Three of these shafts, all in phase, drive two orbiting discs in a joint reducer. Height 0 is the plane between the discs.
- Discs: two roller sets, 30 mm bore and 10.7 wide, fit between heights -11 and 11. Their centres are thrown 1.3 mm to opposite sides.
- Bearings: a 1 mm washer, then a tapered bearing cone, 20 mm bore and 15 wide, outside each roller set.
- Drive: a gear from height 33 to 40 brings 8.1 N m, or 40.5 N m momentarily. Its bore has ten involute grooves, module 1.25, pressure angle 20°, shift 0.8, 12 mm inside and 14.3 mm at the roots; one groove is 0.5 mm shallower. It must not creep endwise.
- Load: up to 30 kN on each roller set.
- Floor at -28.8; cover at 56.
- Yearly need: 24,000.

The rollers run directly on the eccentrics, so these must be hard while the shaft stays tough. That points to 16MnCr5, turned, carburised and ground.

Both throws are cut on one piece. A 26 mm waist, 1 mm wide, separates the 30 mm eccentrics and gives the wheel its run-out. The journals are 20.016 mm for a press fit, with undercuts at the shoulders so the washers seat flat.

Above the upper journal the shaft narrows to an 11.3 mm neck, just under the spline's root, where the cutter runs out. There 40.5 N m gives a nominal 143 MPa. The spline is 14 mm across, and two grooves take retaining rings on either side of the gear.

One tooth is 0.5 mm lower, to match the shallow groove. It stands 108° behind the lower eccentric on every shaft, so all three gears go on in time. A dimple on the end marks it.

The part in CadQuery (millimetres):

```python
"""Crankshaft. The lower eccentric and a spline tooth point to +x."""

import math
import cadquery as cq

EDGE = 0.5  # broken edges and lead-ins
FINE_EDGE = 0.3
MID_Z = 34  # the plane between the two discs, counted like GEAR_Z from the reducer's output face; the shaft's own heights count from this plane
MODULE = 1.25
PRESSURE_ANGLE = 20
GEAR_WIDTH = 7
GEAR_Z = 67
SPLINE_D = 14
SPLINE_TEETH = 10
SPLINE_SHIFT = 0.8  # stub teeth on a thick core; gears and cranks are paired after hardening to push on without play
SPLINE_HUB_D = 14.3
MASTER_DROP = 0.5  # of the master tooth's tip and its groove's root
MASTER_ANGLE = -3 * 360 / SPLINE_TEETH  # from the lower eccentric
TIMING_D, TIMING_DEPTH = 1.5, 0.3  # a dimple on top of gear and crank marks the master tooth
CRANK_TIMING_R = 4.5
PIN_ZONE = 22  # between the case's two shoulders
THROW = 1.3
ECCENTRIC_D = 30
WAIST_D, WAIST_WIDTH = 26, 1  # run-out between the eccentrics
WASHER_T = 1
TAPER_BORE = 20
TAPER_T = 15
JOURNAL_D = TAPER_BORE + 0.016  # n5
JOURNAL_UNDERCUT = 0.2, 2, 0.8, 0.4  # DIN 509 E at both shoulders: depth, width, ramp, radius
CONE_Z = PIN_ZONE / 2 + WASHER_T
JOURNAL_END = CONE_Z + TAPER_T  # level with the cone's small end and the cup's back
NECK_D, NECK_FILLET = 11.3, 1  # just under the spline's root; the shaper's cutter runs out in it
SPLINE_Z, CRANK_TOP = 31, 44
CENTRE_HOLE_D, CENTRE_ANGLE = 3.5, 60
CLIP_GROOVE_D = 13.4
CLIP_GROOVE_WIDTH = 1.1
CLIP_GROOVES = (GEAR_Z - MID_Z - CLIP_GROOVE_WIDTH, GEAR_Z - MID_Z + GEAR_WIDTH)


def polar(r, angle):
    return r * math.cos(math.radians(angle)), r * math.sin(math.radians(angle))


def point_length(d, angle):
    return d / 2 / math.tan(math.radians(angle / 2))


def undercut(d, shoulder, way, depth, width, ramp, radius):
    """A grinding wheel's run-out on diameter d, at a shoulder; way: +1 above it, -1 below."""
    root = d / 2 - depth
    return (
        cq.Workplane("XZ")
        .moveTo(root, shoulder + way * (width - ramp))
        .lineTo(root, shoulder + way * radius)
        .tangentArcPoint((root + radius, shoulder), relative=False)
        .lineTo(d / 2 + radius, shoulder)
        .lineTo(d / 2 + radius, shoulder + way * width)
        .lineTo(d / 2, shoulder + way * width)
        .close()
        .revolve(360, (0, 0), (0, 1))
    )


def tooth_half_angle(d, teeth, shift):
    """Half the angle that an involute tooth takes at diameter d."""
    pressure = math.radians(PRESSURE_ANGLE)
    pitch_d = MODULE * teeth
    here = math.acos(min(1, pitch_d * math.cos(pressure) / d))
    thickness = MODULE * (math.pi / 2 + 2 * shift * math.tan(pressure))
    return math.degrees(thickness / pitch_d + math.tan(pressure) - pressure - math.tan(here) + here)


def hobbed_root(teeth, shift):
    return MODULE * (teeth - 2.5 + 2 * shift)


def toothed(wheel, teeth, root_d, tip_d, shift):
    """Draw involute teeth on a workplane, the first on +x."""
    start_d = max(root_d, MODULE * teeth * math.cos(math.radians(PRESSURE_ANGLE)))
    flank = [(d / 2, tooth_half_angle(d, teeth, shift)) for d in (start_d, (3 * start_d + 2 * tip_d) / 5, tip_d)]
    pitch, foot = 360 / teeth, flank[0][1]
    wheel = wheel.moveTo(*polar(root_d / 2, -foot))
    for a in (k * pitch for k in range(teeth)):
        rising = [polar(r, a - half) for r, half in flank]
        falling = [polar(r, a + half) for r, half in reversed(flank)]
        if start_d > root_d:
            wheel = wheel.lineTo(*rising[0])
        wheel = (
            wheel.threePointArc(rising[1], rising[2])
            .threePointArc(polar(tip_d / 2, a), falling[0])
            .threePointArc(falling[1], falling[2])
        )
        if start_d > root_d:
            wheel = wheel.lineTo(*polar(root_d / 2, a + foot))
        wheel = wheel.threePointArc(polar(root_d / 2, a + pitch / 2), polar(root_d / 2, a + pitch - foot))
    return wheel.close()


shoulder = PIN_ZONE / 2
centre_depth = point_length(CENTRE_HOLE_D, CENTRE_ANGLE)
top = cq.Workplane("XY", origin=(0, 0, CRANK_TOP))
gap_length = CRANK_TOP - SPLINE_Z + NECK_FILLET

gaps = toothed(
    top.circle(SPLINE_D), SPLINE_TEETH, hobbed_root(SPLINE_TEETH, SPLINE_SHIFT), SPLINE_HUB_D, SPLINE_SHIFT
).extrude(-gap_length)
master = (
    top.transformed(rotate=(0, 0, MASTER_ANGLE))
    .moveTo(SPLINE_D / 2, 0)
    .rect(2 * MASTER_DROP, SPLINE_D / 2)
    .extrude(-gap_length)
)

# turned shaft with its centre holes, lead-ins and neck
crank = (
    cq.Workplane("XZ")
    .moveTo(0, centre_depth - JOURNAL_END)
    .lineTo(CENTRE_HOLE_D / 2, -JOURNAL_END)
    .lineTo(JOURNAL_D / 2 - EDGE, -JOURNAL_END)
    .lineTo(JOURNAL_D / 2, EDGE - JOURNAL_END)
    .lineTo(JOURNAL_D / 2, JOURNAL_END - EDGE)
    .lineTo(JOURNAL_D / 2 - EDGE, JOURNAL_END)
    .lineTo(NECK_D / 2 + NECK_FILLET, JOURNAL_END)
    .tangentArcPoint((NECK_D / 2, JOURNAL_END + NECK_FILLET), relative=False)
    .lineTo(NECK_D / 2, SPLINE_Z - NECK_FILLET)
    .tangentArcPoint((NECK_D / 2 + NECK_FILLET, SPLINE_Z), relative=False)
    .lineTo(SPLINE_D / 2, SPLINE_Z)
    .lineTo(SPLINE_D / 2, CRANK_TOP - EDGE)
    .lineTo(SPLINE_D / 2 - EDGE, CRANK_TOP)
    .lineTo(CENTRE_HOLE_D / 2, CRANK_TOP)
    .lineTo(0, CRANK_TOP - centre_depth)
    .close()
    .revolve(360, (0, 0), (0, 1))
)
for way in (-1, 1):
    crank = crank.cut(undercut(JOURNAL_D, way * shoulder, way, *JOURNAL_UNDERCUT))
clip_grooves = (
    cq.Workplane("XZ")
    .pushPoints([(CLIP_GROOVE_D / 2, z) for z in CLIP_GROOVES])
    .rect(SPLINE_D, CLIP_GROOVE_WIDTH, centered=False)
    .revolve(360, (0, 0), (0, 1))
)
crank = crank.cut(clip_grooves)

# eccentrics
waist = cq.Workplane("XY").circle(WAIST_D / 2).extrude(WAIST_WIDTH / 2, both=True)
lower = (
    cq.Workplane("XY", origin=(THROW, 0, -shoulder))
    .circle(ECCENTRIC_D / 2)
    .extrude(shoulder - WAIST_WIDTH / 2)
    .faces("<Z").edges().chamfer(FINE_EDGE)
)
upper = (
    cq.Workplane("XY", origin=(-THROW, 0, WAIST_WIDTH / 2))
    .circle(ECCENTRIC_D / 2)
    .extrude(shoulder - WAIST_WIDTH / 2)
    .faces(">Z").edges().chamfer(FINE_EDGE)
)
crank = crank.union(waist).union(lower).union(upper)

# spline and timing mark
timing = top.moveTo(*polar(CRANK_TIMING_R, MASTER_ANGLE)).circle(TIMING_D / 2).extrude(-TIMING_DEPTH)
crank = crank.cut(gaps).cut(master).cut(timing)

result = crank
```
